Nodding a camera up and down is this yoke's job, from 30° below level to 90° above. Everything is measured from the tilt axis. On the right, 26 mm out, is the face of a servo horn with four M2.5 threads on a 16 mm circle and a central screw. On the left, also 26 mm out, a friction washer bears on the yoke, which turns there on a bush of 8 mm outside diameter. The camera's bracket has its flat back 34.9 mm ahead and is held by an M6 bolt on the centre line and an M3 screw 16 mm to its left. The fixed servo inside, with its bracket, reaches 14 mm ahead of the axis and 19 mm above it. The servo can stall at 2 N m. One a year, for wet caves.

Both bearing faces are 26 mm from the middle, so a U with 52 mm inside fits over horn and washer without being sprung. It is laser-cut from 1.9 mm 5052, bent twice and anodised black.

The front web's inner face lies 33 mm ahead of the axis. As the yoke swings up, the top corner of the servo's bracket stays within 24 mm of the axis, which leaves room for the bolt heads inside the web.

The strip is 25 mm wide, so the 16 mm screw circle has metal round it. If the servo stalls, 2 N m bends the right leg edgewise; across its holes the section is about 134 mm³, which gives 15 MPa. The web is worse off: between that leg and the M6 bolt, up to the same 2 N m twists a strip of 25 × 1.9 mm, and 3 × 2000 / (25 × 1.9²) gives 66 MPa of shear. In the H32 temper 5052 yields in shear at about 90 MPa, so it holds. The legs' free ends are rounded.

The left hole is reamed to 8 mm after bending, for a pressed bush. The M3 hole beside the M6 one stops the camera bracket from turning on its bolt.

CAD program (OpenSCAD, mm):

```openscad
// Tilt yoke.

$fn = 96;

eps = 0.1;
CLEARANCE_2_5 = 2.9;
CLEARANCE_3 = 3.4;
CLEARANCE_6 = 6.6;
THICK = 1.9;
// the hole pattern of hobby servo brackets
PATTERN_D = 8;
PATTERN_R = 8;
YOKE_W = 25;
TILT_YOKE_HALF = 26;
TILT_YOKE_REACH = 33;
CAMERA_BRACKET_X = TILT_YOKE_REACH + THICK;
CLOCK_SCREW_Y = 16;

// Sheet bent to a U, with legs that run on past their ends.
module channel_section() {
    module core()
        translate([-YOKE_W, -TILT_YOKE_HALF + THICK])
            square([TILT_YOKE_REACH - THICK + YOKE_W, 2 * (TILT_YOKE_HALF - THICK)]);

    difference() {
        offset(r = 2 * THICK) core();
        offset(r = THICK) core();
    }
}

// The yoke seen along the tilt axis, with rounded leg ends.
module side_profile() {
    r = YOKE_W / 2 - 0.5;
    hull() {
        for (y = [-0.5, 0.5])
            translate([r - YOKE_W / 2, y]) circle(r);
        translate([0, -YOKE_W / 2])
            square([CAMERA_BRACKET_X + 1, YOKE_W]);
    }
}

// A hole through a leg; side is 1 for the +Y leg and -1 for the -Y leg.
module leg_hole(d, side, x = 0, z = 0)
    translate([x, side * (TILT_YOKE_HALF + THICK / 2), z])
        rotate([90, 0, 0])
            cylinder(d = d, h = THICK + 2 * eps, center = true);

// A hole through the web.
module web_hole(d, y = 0)
    translate([TILT_YOKE_REACH - eps, y, 0])
        rotate([0, 90, 0])
            cylinder(d = d, h = THICK + 2 * eps);

// Origin on the tilt axis.
module tilt_yoke() {
    difference() {
        intersection() {
            linear_extrude(YOKE_W + 2, center = true)
                channel_section();
            rotate([90, 0, 0])
                linear_extrude(2 * (TILT_YOKE_HALF + THICK + 1), center = true)
                    side_profile();
        }

        for (side = [-1, 1])
            leg_hole(PATTERN_D, side);
        for (a = [0 : 90 : 270])
            leg_hole(CLEARANCE_2_5, -1, PATTERN_R * cos(a), PATTERN_R * sin(a));

        web_hole(CLEARANCE_6);
        web_hole(CLEARANCE_3, CLOCK_SCREW_Y);
    }
}

tilt_yoke();
```
